Two small hatches in a robot's forearm give access to motor plugs. This part seals the steel cover of each one.
- The cover is 96 x 84 mm with 14 mm corners, and lies on a flat of the forearm that is left as cast.
- The opening is 60 x 60 mm with 12 mm corners, and fingers must reach in to the plug.
- Four M6 screws at x ±39, y ±30 mm from the middle.
- Oil mist outside, dust and scale; IP54.
- The hatch is opened now and then for repairs, and the seal should be usable again.
- 400 a year.

Both faces are flat and there is little pressure, so a flat gasket will do; an O-ring would need a groove milled in the casting. NBR stands the oil. At 400 a year the laser cuts it from sheet without a die.

I choose sheet 2 mm thick. Drawn down to 1.6 mm it is squeezed by 20%, which takes up small unevenness without crushing the rubber, so it can be used again. The forearm's flat is not milled: a hollow of 0.2 mm in it still leaves 10% of squeeze, but one of 0.4 mm leaves none. So the flat is tried with a straightedge, and skimmed if it is hollow by more than 0.2 mm.

The outline follows the cover and the opening follows the window, so nothing hangs in the way of the fingers. That leaves a rim 18 mm wide at the sides and 12 mm above and below.

The screws pass through 6.6 mm holes in the rim, with at least 5 mm of rubber round each. They also hold the gasket in place while the cover goes on.

The part in CadQuery (millimetres):

```python
"""Hatch gasket."""

import cadquery as cq

HATCH_PAD = (96, 84)
HATCH_WINDOW = (60, 60)
CLEARANCE = {3: 3.4, 4: 4.5, 5: 5.5, 6: 6.6, 8: 9, 10: 11, 12: 13.5, 16: 17.5, 20: 22, 24: 26}
GASKET_T = 2


def pad(w, h, r):
    return cq.Sketch().rect(w, h).vertices().fillet(r)


HATCH_SCREWS = (78, 60)
outside = pad(*HATCH_PAD, 14)
opening = pad(*HATCH_WINDOW, 12)

result = (
    cq.Workplane("XY")
    .placeSketch(outside)
    .extrude(GASKET_T)
    .cut(cq.Workplane("XY").placeSketch(opening).extrude(GASKET_T))
    .cut(
        cq.Workplane("XY")
        .rarray(*HATCH_SCREWS, 2, 2)
        .circle(CLEARANCE[6] / 2)
        .extrude(GASKET_T)
    )
)
```
